Two parallel circuit boards, each 1.6 thick, need a conductor between them for 12 V, and a second for the return.
- Current: 92 A continuous in air at 40 °C.
- Gap between the facing board surfaces: 39.9 mm.
- Datum: a vertical axis through an M3 clearance hole in each board. A screw comes in from the outer side of each, reaching 3.9 past the board.
- Each board has a plated slot, 11 x 3.1, its middle 5.6 from the axis and its long side square to that offset.
- Along the slot's length, soldered contacts stand 10 from the axis on one side.
- The lower board is raised into place last. A pin header beside the conductor enters its socket over the final 4.5 mm, and the conductor must guide the board before that.
- Needed: 40,000 a year.

At 92 A a section of 16 x 1.5 copper runs at 3.8 A/mm², and 16 wide stays nearly 2 clear of the contacts. I bend it as a C with a flat foot against each board. A collar drawn and tapped in each foot, 2.8 of thread in all, takes the screw without a loose nut.

A screwed joint can relax, so the current goes through solder. Each foot ends in a tang 9 wide that turns into the board's slot. The tang runs at 6.8 A/mm², which I accept because it is short and lies between the wide foot and the board's copper. Its rise is to be measured.

The upper tang shows 1.4 beyond its board. The lower one is 6 long with chamfered corners, so it enters its slot 1.5 before the header's pins meet their socket. Bends have a 1.2 inside radius. The bar is stamped in a progressive die and tinned for soldering.

The model, in FreeCAD:

```python
"""Busbar."""

import FreeCAD as App
import Part
from FreeCAD import Vector

BEND = 1.2
M3 = 3
BOARD = 1.6
MAIN_Z, BAY_PITCH = 10.4, 41.5
UPPER_Z, MAIN_TOP = MAIN_Z + BAY_PITCH, MAIN_Z + BOARD
PIN_IN = 4.5
BAR, BAR_W, BAR_H, BAR_BACK, BAR_TOE = 1.5, 16, UPPER_Z - MAIN_TOP, -7, 6.75
BAR_COLLAR_D, BAR_COLLAR_H = 4.5, 1.3  # drawn and tapped M3
TANG_W = 9
TANG_H = 3
PILOT_H, PILOT_LEAD = PIN_IN + 1.5, 1  # the lower tangs find their slots before the header's pins meet their socket


def collar(body, base, normal, d, height, sheet):
    """A drawn and tapped M3 collar on the sheet's inner face."""
    reach = height + sheet
    boss = Part.makeCylinder(d / 2, height, base, normal)
    bore = Part.makeCylinder(M3 / 2, 2 * reach, base - normal * reach, normal)
    return body.fuse(boss).cut(bore)


front, tang = BAR_BACK + BAR, BAR_TOE - BAR
profile = [(BAR_BACK, 0), (tang, 0), (tang, -PILOT_H), (BAR_TOE, -PILOT_H), (BAR_TOE, BAR), (front, BAR), (front, BAR_H - BAR), (BAR_TOE, BAR_H - BAR),
           (BAR_TOE, BAR_H + TANG_H), (tang, BAR_H + TANG_H), (tang, BAR_H), (BAR_BACK, BAR_H)]
outline = Part.makePolygon([Vector(-BAR_W / 2, y, z) for y, z in profile + profile[:1]])
bar = Part.Face(outline).extrude(Vector(BAR_W, 0, 0))
for corners, r in [([(BAR_BACK, 0), (BAR_BACK, BAR_H), (BAR_TOE, BAR), (BAR_TOE, BAR_H - BAR)], BEND + BAR),
                   ([(front, BAR), (front, BAR_H - BAR), (tang, 0), (tang, BAR_H)], BEND)]:
    points = [Vector(0, y, z) for y, z in corners]
    edges = [e for e in bar.Edges if any(e.CenterOfMass.distanceToPoint(p) < 1e-4 for p in points)]
    bar = bar.makeFillet(r, edges)

beside_tangs = [
    Part.makeBox(BAR_W, BAR_W, BAR_W, Vector(x, tang - BEND, z - BAR_W / 2))
    for x in (-TANG_W / 2 - BAR_W, TANG_W / 2)
    for z in (0, BAR_H)
]
bar = bar.cut(Part.makeCompound(beside_tangs))
lead_edges = [e for e in bar.Edges
              if abs(e.CenterOfMass.z + PILOT_H) < 1e-4 and abs(abs(e.CenterOfMass.x) - TANG_W / 2) < 1e-4]
bar = bar.Solids[0].makeChamfer(PILOT_LEAD, lead_edges)

for base, normal in ((Vector(0, 0, BAR), Vector(0, 0, 1)), (Vector(0, 0, BAR_H - BAR), Vector(0, 0, -1))):
    bar = collar(bar, base, normal, BAR_COLLAR_D, BAR_COLLAR_H, BAR)

result = bar.removeSplitter()
Part.show(result)
```
